This is the rising column of a wafer robot: it carries the arm and slides up through two openings, of 66 and then 66.5 mm, into the clean room.

Its lower end is the datum and stands on a cup with a 51.96 mm spigot, 17 mm high. At 197 mm a bearing collar sits on it with a spigot of the same diameter, 25 mm deep. A hardened 3 mm pin must stand in the top end at radius 29 mm, at 110.5°; the arm's end stop hits it with 52 N at peak torque.

Inside is a shaft coupling. Its two clamp screws, at heights 35.2 and 58.8 mm, are tightened from outside after assembly. They face 225°, on a line 8.8 mm off the axis towards 315°. The arm tilts the column with 2.4 N m. 200 a year.

The surface that slides into the clean room should have no coating to wear off, so the column is 304 stainless, turned from heavy tube, ground outside and polished. At 64 mm it leaves 1 mm all round in the narrower opening.

The bore is 52 mm for the two spigots. The 6 mm wall is set by threads, not by bending: 2.4 N m turns the top by only about 5 millionths of a radian. Four M3 threads below and six M2.5 above sit near the middle of the wall, with about 1.5 mm of metal beside them. The pin is pressed into a hole between two of the upper threads.

Two 6 mm key holes lie at 242.7°, where the offset line of the clamp screws crosses the wall. They are closed with set screws just below the surface. The price of steel is mass: about 1.7 kg.

The part in CadQuery (millimetres):

```python
"""Column."""

import math
import cadquery as cq


def polar(r, angle):
    return r * math.cos(math.radians(angle)), r * math.sin(math.radians(angle))


def ring(r, count, start=0):
    return [polar(r, start + 360 * k / count) for k in range(count)]


PITCH = {2: 0.4, 2.5: 0.45, 3: 0.5, 4: 0.7, 5: 0.8, 6: 1, 8: 1.25}
DOWEL_FIT = 0.02  # reamed under size where a dowel is pressed in, over size where it locates
RA8008 = (80, 96, 8)
SHELL_Z = 8
BASE_T = 14
DECK_Z = SHELL_Z + BASE_T
BEARING_Z = DECK_Z - RA8008[2]
THETA_PULLEY_H = 23
TURRET_Z = BEARING_Z + THETA_PULLEY_H
Z_STROKE = (-70, 91)
Z_RUN_OUT = 6
Z_RANGE = (Z_STROKE[0] - Z_RUN_OUT, Z_STROKE[1] + Z_RUN_OUT)
TURRET_T = 10
BUMPER_H = 3
CARRIAGE_H = 32
UPRIGHT_Z = TURRET_Z + TURRET_T
CARRIAGE_Z = UPRIGHT_Z + BUMPER_H - Z_RANGE[0]
COLUMN_D = 64
COLUMN_BORE = 52
COLLAR_Z = 359
ARM_ANGLE = 110.5
COLLAR_SCREWS, COLUMN_SCREWS = ring(28.7, 6, ARM_ANGLE - 90), ring(29, 4, 45)
CUP_Z = CARRIAGE_Z + CARRIAGE_H
CUP_FLANGE = 4
CUP_H = 21
COLUMN_Z, CUP_TOP = CUP_Z + CUP_FLANGE, CUP_Z + CUP_H
R_STOP_R = 29
R_STOP_SUNK = 7
R_STOP_AT = polar(R_STOP_R, ARM_ANGLE)
COUPLING_Z = CUP_TOP + 14
COUPLING_L = 32
COUPLING_ANGLE = 225
COUPLING_SCREW_AT, COUPLING_SCREW_Z, KEY_HOLE_D = (3.5, 8.8), (4.2, COUPLING_L - 4.2), 6


def blind(d, depth, point=140):
    """A drilled hole that ends in the drill's point."""
    tip = d / 2 / math.tan(math.radians(point / 2))
    return (
        cq.Workplane("XZ")
        .polyline([(0, 0), (d / 2, 0), (d / 2, -depth), (0, -depth - tip)])
        .close()
        .revolve(360, (0, 0, 0), (0, 1, 0))
    )


def tapped(m, depth, pitch=None):
    pitch = pitch or PITCH[m]
    thread = cq.Workplane("XY").circle(m / 2).extrude(-depth)
    return blind(round(20 * (m - pitch)) / 20, depth + 2 * pitch).union(thread)


def holes(workplane, points, tool):
    return workplane.pushPoints(points).eachpoint(lambda loc: tool.val().moved(loc), True)


COLUMN_L = COLLAR_Z - COLUMN_Z
KEY_ANGLE = COUPLING_ANGLE + math.degrees(math.asin(4 * COUPLING_SCREW_AT[1] / (COLUMN_D + COLUMN_BORE)))  # where the coupling's screws point with the arm folded
KEY_HOLES = [(COUPLING_Z + z - COLUMN_Z, 0) for z in COUPLING_SCREW_Z]

top = cq.Workplane("XY", origin=(0, 0, COLUMN_L))
bottom = cq.Workplane("XY").workplane(invert=True)
key_side = cq.Workplane(
    cq.Plane(
        origin=(*polar(COLUMN_D / 2, KEY_ANGLE), 0),
        xDir=(0, 0, 1),
        normal=(*polar(1, KEY_ANGLE), 0),
    )
)

part = (
    cq.Workplane("XY")
    .circle(COLUMN_D / 2)
    .circle(COLUMN_BORE / 2)
    .extrude(COLUMN_L)
    .edges("%CIRCLE")
    .chamfer(0.3)
)
part = part.cut(holes(top, COLLAR_SCREWS, tapped(2.5, 6.5)))
part = part.cut(holes(top, [R_STOP_AT], blind(3 - DOWEL_FIT, R_STOP_SUNK + 1)))
part = part.cut(holes(bottom, COLUMN_SCREWS, tapped(3, 8)))
# for the coupling's key; plugged flush, since they rise out of the body near the top of the stroke
part = part.cut(key_side.pushPoints(KEY_HOLES).circle(KEY_HOLE_D / 2).extrude(-8))

result = part
```
